The wrist cables of a robot twist by ±180° inside its forearm. Their rear end must be held still, on the axis about which they twist, and this part carries the clamp that does it.

Measure from that axis and from the rear face of a steel motor plate. The plate has two M4 threads 25 mm above the axis, 7 mm to each side. The clamp is bought: its foot is 16 mm along the cables and 32 mm across, with two M3 screws 22 mm apart, and the cables' centre lies 7.25 mm from the foot's face. Its middle goes 124 mm behind the plate, with the cables within 2 mm of the axis.

A motor and its sockets fill the space from 14 mm below the axis downward. Allow for a fitter's hand pushing the clamp sideways, up or down, with 50 N. Indoors, dusty, 600 a year.

The clamp sits far behind the only fixing, so I use a cantilever: one strip of 3 mm S355 with a single bend. Laser cutting and a press brake make it without special tools, and zinc plating protects it.

The long leg is 132 mm and runs 9 mm above the axis. The clamp hangs under its end, which puts the cables 1.75 mm from the axis and keeps everything clear of the motor. The short leg, 23 mm, turns up against the plate, where its two 4.5 mm holes meet the threads and a key can reach them from behind.

The strip is 32 mm wide, as wide as the clamp's foot. A push of 50 N at 124 mm bends it with 6.2 N m, and 6,200/(32 × 3²/6) = 129 MPa, well below the steel's 355. The M3 threads are tapped straight through the 3 mm leg. The bend has a 3 mm inside radius, equal to the thickness, so it forms without cracking.

The part in build123d (millimetres):

```python
"""Elbow bracket. z runs backward from the motor plate's rear face; x runs up from the long leg's underside, 9 mm above the cables' axis."""

import math
from collections import namedtuple
from build123d import *

DRAFT = math.tan(math.radians(1.2))
GLAND_LEAD, GLAND_CONE = 1.5, 30  # length and degrees of the cone that leads an O-ring into its bore
PITCH = {3: 0.5, 4: 0.7, 5: 0.8, 6: 1, 8: 1.25, 10: 1.5, 12: 1.75, 14: 2}
CLEAR = {3: 3.4, 4: 4.5, 5: 5.5, 6: 6.6, 8: 9, 10: 11, 14: 15.5}
CENTRE = ((0, 0),)


def grid(us, vs):
    return tuple((u, v) for u in us for v in vs)


def outward(side):
    """A side is "+X", "-Y" and so on, or a Plane."""
    return side.z_dir if isinstance(side, Plane) else Vector(*(int(side[0] + "1") * (axis == side[1]) for axis in "XYZ"))


def point(side, level, spot=(0, 0)):
    """level is the coordinate along the side's axis, spot the other two in their order."""
    if isinstance(side, Plane):
        return side.from_local_coords((*spot, level))
    k = "XYZ".index(side[-1])
    return Vector(*spot[:k], level, *spot[k:])


def seat(side, level, spot=(0, 0), toward=None):
    """The place of a part whose z looks to that side, and whose x looks toward the given way."""
    across = toward or (side.x_dir if isinstance(side, Plane) else (0, 1, 0) if side[1] == "X" else (1, 0, 0))
    return Plane(point(side, level, spot), x_dir=across, z_dir=outward(side)).location


def seats(side, level, spots, at=Pos()):
    return [at * seat(side, level, spot) for spot in spots]


def rod(side, start, end, d, spot=(0, 0), end_d=None):
    a, b = point(side, start, spot), point(side, end, spot)
    plane = Plane(a, z_dir=b - a)
    return Solid.make_cone(d / 2, end_d / 2, (b - a).length, plane) if end_d else Solid.make_cylinder(d / 2, (b - a).length, plane)


def prism(side, start, end, outline):
    return Solid.extrude(Face(Wire.make_polygon([point(side, start, p) for p in outline])), point(side, end) - point(side, start))


def span(u0, u1, v0, v1):
    return (u0, v0), (u1, v0), (u1, v1), (u0, v1)


def rounded(side, level, outline, radius):
    face = Face(Wire.make_polygon([point(side, level, p) for p in outline]))
    return face.fillet_2d(radius, face.vertices()).outer_wire()


def block(side, root, top, u0, u1, v0, v1, radius, lean=DRAFT):
    """A cast pad with round corners, of that size at its root."""
    less = lean * abs(top - root)
    return Solid.make_loft([rounded(side, root, span(u0, u1, v0, v1), radius), rounded(side, top, span(u0 + less, u1 - less, v0 + less, v1 - less), radius)], True)


def slot(side, start, end, d, ends):
    a, b = (point(side, start, spot) for spot in ends)
    way = point(side, end) - point(side, start)
    with BuildSketch(Plane((a + b) / 2, x_dir=b - a, z_dir=way)) as outline:
        SlotCenterToCenter((b - a).length, d)
    return Solid.extrude(outline.sketch.face(), way)


def spun(profile):
    """A body of revolution about z, through points (radius, z)."""
    return Solid.revolve(Face(Wire.make_polygon([(r, 0, z) for r, z in profile])), 360, Axis.Z)


Cut = namedtuple("Cut", "name kind d side mouth floor spots pitch", defaults=(CENTRE, None))
LEAD_IN, RUN_OUT = 0.5, 3


def pitch_of(cut):
    return cut.pitch or PITCH[cut.d]


def removed(cut):
    """What one feature takes away."""
    if cut.kind == "face":
        return [prism(cut.side, cut.mouth, cut.floor, cut.spots)]
    if cut.kind == "flank":
        (x0, z0), _, (x1, z1), _ = cut.spots
        return [block("X", x0, x1, *sorted((cut.mouth, cut.floor)), z0, z1, RUN_OUT, 0)]
    if cut.kind == "groove":
        return [spun(span(cut.d / 2, cut.d, cut.mouth, cut.floor))]
    if cut.kind == "mark":
        return [slot(cut.side, cut.mouth, cut.floor, cut.d, cut.spots)]
    r, depth = cut.d / 2, abs(cut.mouth - cut.floor)
    wall = [(r, 0), (r, -depth)]
    if cut.kind == "seat":
        wall = [(r + LEAD_IN, 0), (r, -LEAD_IN), (r, -depth)]
    if cut.kind == "gland":
        wall = [(r + GLAND_LEAD * math.tan(math.radians(GLAND_CONE)), 0), (r, -GLAND_LEAD), (r, -depth)]
    if cut.kind == "sink":
        wall = [(2 * r, 0), (r, -r), (r, -depth)]
    if cut.kind == "pin":
        wall += [(r - 0.1, -depth), (r - 0.1, -depth - 1)]
    if cut.kind == "tap":
        wall += [(r - pitch_of(cut) / 2, -depth), (r - pitch_of(cut) / 2, -depth - 2 * pitch_of(cut))]
    tool = spun([(0, 0), *wall, (0, wall[-1][1])])
    return [place * tool for place in seats(cut.side, cut.mouth, cut.spots)]


def machine(cuts):
    """Cuts the features into the part that is being built."""
    for kinds in (("face", "flank"), ("bore", "gland", "groove"), ("seat",), ("mark", "sink", "ream", "pin", "tap", "thread"), ("drill",)):
        tools = [tool for cut in cuts if cut.kind in kinds for tool in removed(cut)]
        if tools:
            add(tools, mode=Mode.SUBTRACT)


BRACKET_HOLE, BRACKET_PITCH = 16, 7  # from the web, and to each side
BRACKET = 3
BRACKET_FOOT, BRACKET_BEND, DRIVER_HOLE = 23, 3, 7.5
CLAMP_LENGTH = 16
Clamp = namedtuple("Clamp", "bore width screws")
WRIST_CLAMP = Clamp(8.5, 32, grid((0,), (-11, 11)))
Bracket = namedtuple("Bracket", "height finger clamp")  # height of the web, length of a finger that turns back over the foot
ELBOW_BRACKET = Bracket(132, 0, WRIST_CLAMP)


def clamp_seat(size):
    """The cables run along its x, from the bracket's last bend toward its tip."""
    if size.finger:
        return Plane((size.finger - CLAMP_LENGTH / 2, 0, size.height), x_dir=(1, 0, 0), z_dir=(0, 0, 1))
    return Plane((0, 0, size.height - CLAMP_LENGTH / 2), x_dir=(0, 0, 1), z_dir=(-1, 0, 0))


def bracket_cuts(size):
    return (Cut("clamp screws", "thread", 3, clamp_seat(size), 0, -BRACKET, size.clamp.screws),)


size = ELBOW_BRACKET

t, (height, finger, clamp) = BRACKET, size
top = ((t, height - t), (finger, height - t), (finger, height)) if finger else ((t, height),)
with BuildPart() as part:
    with BuildSketch(Plane.XZ) as side:
        Polygon((0, 0), (BRACKET_FOOT, 0), (BRACKET_FOOT, t), (t, t), *top, (0, height), align=None)
        for x in (0, t):
            fillet([v for v in side.vertices() if abs(v.X - x) < 0.01 and (finger or v.Y < height / 2)], BRACKET_BEND + t - x)
    extrude(amount=clamp.width / 2, both=True)
    for y in (-BRACKET_PITCH, BRACKET_PITCH):
        add(rod("Z", 0, t, CLEAR[4], (BRACKET_HOLE, y)), mode=Mode.SUBTRACT)
        if finger:  # the driver passes through it
            add(rod("Z", height - t, height, DRIVER_HOLE, (BRACKET_HOLE, y)), mode=Mode.SUBTRACT)
    machine(bracket_cuts(size))

result = part.part
```
